The deck is raised by shafts that electric actuators turn through short levers. Design the lever. They work in pairs, one each side of an actuator's eye, eight per robot, 2,400 a year.

The shaft is 40 mm steel bar. The actuator's 12 mm pin sits 69 mm from the shaft's axis. A steel tube, 48.3 mm outside, surrounds the shaft between the two levers and sets their gap. The actuator pushes with up to 6.7 kN, shared by the pair, nearly square to the lever at the top of its swing. It swings 64° and stops in between.

There is a floor 32 mm below the shaft's axis. With the deck down, the lever points 31° above level, and the deck's underside is 56 mm above the shaft's axis. The lift is open to workshop dust.

Each lever carries half the thrust, 3.4 kN. At 8 mm thick, with 7 mm between the hole's lead-ins, the pin presses with 3,400/(12 x 7) = 40 MPa, and the eye, 30 mm across, sees 3,400/(18 x 8) = 24 MPa in tension if the thrust reverses. S355 plate is ample, so the lever is laser-cut, welded to the shaft and zinc plated with it.

The hub has a radius of 29 mm. That clears the floor by 3 mm and leaves a 5 mm land outside the tube for its weld. The 40.3 mm bore slides over the bar. The torque, 3.4 x 69 = 235 N m, puts about 23 MPa in one fillet of 4 mm throat round the shaft.

The 15 mm eye radius keeps 5 mm under the lowered deck. The 12 mm hole is reamed after welding, through both levers at once, and has 0.5 mm lead-ins for the pin.

The model, in CadQuery:

```python
"""Drive arm."""

import math
import cadquery as cq

LEAD_IN = 0.5
CRANK_D = 40
DRIVE_ARM = 69
ARM_T = 8
ACTUATOR_PIN = 12


def polar(r, degrees):
    return r * math.cos(math.radians(degrees)), r * math.sin(math.radians(degrees))


def lever(r0, r1, length):
    """The outline round a hub at the origin and an eye on +x."""
    lean = math.degrees(math.acos((r0 - r1) / length))
    (a, b), (c, d) = polar(r0, lean), polar(r1, lean)
    return (
        cq.Workplane("XY")
        .moveTo(a, b)
        .threePointArc((-r0, 0), (a, -b))
        .lineTo(length + c, -d)
        .threePointArc((length + r1, 0), (length + c, d))
        .close()
    )


length = DRIVE_ARM
eye = 15
bore = ACTUATOR_PIN
t = ARM_T

plate = (
    lever(CRANK_D / 2 + 9, eye, length)
    .extrude(t / 2, both=True)
    .cut(cq.Workplane("XY").circle((CRANK_D + 0.3) / 2).extrude(t, both=True))
    .cut(cq.Workplane("XY").center(length, 0).circle(bore / 2).extrude(t, both=True))
)

# Chamfers both mouths of the reamed hole
result = (
    plate.edges("%CIRCLE")
    .filter(lambda e: abs(2 * e.radius() - bore) < 1e-6)
    .chamfer(LEAD_IN)
)
```
